An energy chain needs its fixed end held to a steel tray on the floor. Design the piece between the chain's side band and the tray.

- The band is 90 x 24 mm. Its last link has corners of 30 mm radius, so only some 30 mm of the 90 are flat at the end, with an M8 thread, 24 mm deep, in the middle.
- On one machine axis the band stands upright, so its thread is 45 mm above the tray. On two others it lies flat, with the thread 12 mm above the tray. One piece should suit both.
- The tray is 3 mm mild steel and may be welded.
- The chain pulls or pushes with up to 500 N along the band.
- Nothing may be wider than the band, since hoses run beside it.
- Four pieces a year.

If the piece copies the band's outline, it fits both ways up: a plate of 90 x 24 mm with one 9 mm hole in the middle. Welded on its short edge it holds the upright band, on its long edge the flat one. It is laser-cut from S235, which welds to the tray.

The upright case sets the thickness. There 500 N at 45 mm makes 22,500 N·mm at the foot, where 18 mm of width remain between the rounded corners. The modulus is 18 × 10² / 6 = 300 mm³, which gives 75 MPa. At 5 mm it would be 300 MPa, above the steel's yield, so I take 10 mm. The corners are rounded to 3 mm.

The welds are fillets with 3 mm legs, 2.1 mm in the throat. The upright lug needs one on both faces, and the band's round corners leave room for it. There 22,500 N·mm across 10 mm makes 2,250 N on 18 × 2.1 mm, or 60 MPa. The flat band lies on the tray right up to the middle of the lug, so a weld there would keep it from seating. That lug is welded along the whole far face, and on the near face only over the last 12 mm of the straight edge at each end, where the band's round corners stand 4 mm or more away. The far weld alone wouldn't do, since the chain's push would bend it open at its root. With both, 500 N at 12 mm makes 6,000 N·mm, which across 10 mm is 600 N. On the two short welds, 2 × 12 × 2.1 = 50 mm², that gives 12 MPa.

CAD program (CadQuery, mm):

```python
"""Chain lug."""

import cadquery as cq

CLEAR = {3: 3.4, 4: 4.5, 5: 5.5, 6: 6.6, 8: 9, 10: 11, 12: 13.5, 16: 17.5, 20: 22}
CHAIN_HIGH = 90
CHAIN_BAND = 24

LUG_T = 10

result = (
    cq.Workplane("XY")
    .box(CHAIN_HIGH, CHAIN_BAND, LUG_T, centered=(True, True, False))
    .edges("|Z")
    .fillet(3)
    .faces(">Z")
    .workplane(origin=(0, 0, LUG_T))
    .hole(CLEAR[8])
)
```
